This curved shield closes the floor slot in front of a robot's link, and sinks by up to 46° about a horizontal axis as the link comes forward. The axis lies 120 mm under the floor and 422 behind the slot's front edge; the slot is 212 wide. Two steel arms, 6 thick and 188 apart over their outer faces, carry the shield on rims of 412 radius. Each has M5 threads at a radius of 395, at 26° and 50° above the horizontal. A 30 mm roller between the arms, at 395 and 59°, must turn freely under the shield's upper end, and its screw heads stand outside the arms. The shield must start below floor level when raised. A person of 120 kg may step on it. A rubber pad of 24 x 66 is glued on near the foot. Ten are made a year.

A curved skin with ribs and side walls, ten times a year, suits powder printing in PA12: no tool, and ribs wherever they help. It is filled and painted.

The skin is 4 mm thick and lies on the arms' rims, so its outside radius is 416. That is 6 mm short of the slot's front edge only at the height of the axis: at the floor, 120 higher, the skin stands √(416² - 120²) = 398 in front of the axis and leaves a gap of 24. A finger fits in, and the sinking skin can draw it down. Before the shield is made, the slot's front edge needs a strip 6 thick, flush with the floor, that reaches 16 mm toward the skin and leaves 8. The skin runs from 10° to 60°: the floor cuts the arc at 17°, so the foot stays below it. Side walls 36 deep reach over the arms and take the four screws. The width of 196 leaves 16 mm of side play in the slot.

Six cross ribs, 22 deep and 6 thick, stand 8° apart. If half a person's weight rests on one, 589 N x 176 / 4 = 26 N m on about 1,030 mm³ gives 25 MPa, against roughly 45 for the material.

Near the upper end the side walls are cut back for the roller's screws. A flat 0.5 deep seats the pad.

The part in CadQuery (millimetres):

```python
"""Slot guard. It swings about Z; x points to the front and y up. z counts from the robot's middle plane, so the part lies at 198 to 394."""

import math
import cadquery as cq


def polar(r, angle, centre=(0, 0)):
    return centre[0] + r * math.cos(math.radians(angle)), centre[1] + r * math.sin(math.radians(angle))


CLEAR = {3: 3.4, 4: 4.5, 5: 5.5, 6: 6.6, 8: 9, 10: 11, 12: 13.5, 16: 17.5, 24: 26}

DRAFT = 1.5
GUARD_PIVOT = (0, -245)
WALL = 4
SKIRT = 25
LINK_COVER_OUTLINE = (208, 172, 10, 6000, 1450)
GUARD_R = 416
GUARD_SIDES = (198, 394)
GUARD_SKIRT = 36
GUARD_FOOT = 10
GUARD_ROLLER = 30
GUARD_ROLLER_R = 395
GUARD_ROLLER_GAP = 1.5
GUARD_ARM = 6
HUB_REACH = LINK_COVER_OUTLINE[0] - (SKIRT + 1) * math.tan(math.radians(DRAFT)) + GUARD_ROLLER / 2 + GUARD_ROLLER_GAP
GUARD_LIP = math.degrees(math.asin((GUARD_PIVOT[1] ** 2 + GUARD_ROLLER_R ** 2 - HUB_REACH ** 2) / (-2 * GUARD_PIVOT[1] * GUARD_ROLLER_R)))
GUARD_SCREWS = [polar(GUARD_ROLLER_R, a) for a in (26, 50)]
GUARD_RIBS = range(14, 55, 8)
GUARD_RIB = 22
GUARD_PAD_AT = 19
GUARD_ARMS = (GUARD_SIDES[0] + WALL, GUARD_SIDES[1] - WALL - GUARD_ARM)
GUARD_PAD_SEAT = cq.Plane(
    origin=(*polar(GUARD_R - 0.5, GUARD_PAD_AT), sum(GUARD_SIDES) / 2),
    xDir=(*polar(1, GUARD_PAD_AT + 90), 0),
    normal=(*polar(1, GUARD_PAD_AT), 0),
)


def sector(inner, outer, start, end, z0, z1):
    """A part of a ring, between two angles."""
    middle = (start + end) / 2
    return (
        cq.Workplane("XY", origin=(0, 0, z0))
        .moveTo(*polar(inner, start))
        .lineTo(*polar(outer, start))
        .threePointArc(polar(outer, middle), polar(outer, end))
        .lineTo(*polar(inner, end))
        .threePointArc(polar(inner, middle), polar(inner, start))
        .close()
        .extrude(z1 - z0)
    )


between = (GUARD_ARMS[0] + GUARD_ARM + 1, GUARD_ARMS[1] - 1)

guard = (
    sector(GUARD_R - GUARD_SKIRT, GUARD_R, GUARD_FOOT, GUARD_LIP + 1, *GUARD_SIDES)
    .edges()
    .filter(lambda e: e.geomType() == "CIRCLE" and e.radius() > GUARD_R - 1)
    .fillet(5)
    .cut(sector(300, GUARD_R - WALL, 0, 90, GUARD_SIDES[0] + WALL, GUARD_SIDES[1] - WALL))
    .cut(sector(300, GUARD_R - 8, GUARD_LIP - 2, 90, 0, 500))  # room for the roller's screws
)

rib = (
    cq.Workplane("XY")
    .box(GUARD_RIB + WALL - 1, 6, between[1] - between[0], centered=(False, True, False))
    .translate((GUARD_R - WALL - GUARD_RIB, 0, between[0]))
)
for a in GUARD_RIBS:
    guard = guard.union(rib.rotate((0, 0, 0), (0, 0, 1), a))

guard = guard.cut(cq.Workplane(GUARD_PAD_SEAT).rect(60, 70).extrude(5))

screw_holes = (
    cq.Workplane("XY", origin=(0, 0, GUARD_SIDES[0] - 1))
    .pushPoints(GUARD_SCREWS)
    .circle(CLEAR[5] / 2)
    .extrude(GUARD_SIDES[1] - GUARD_SIDES[0] + 2)
)
guard = guard.cut(screw_holes)

result = guard
```
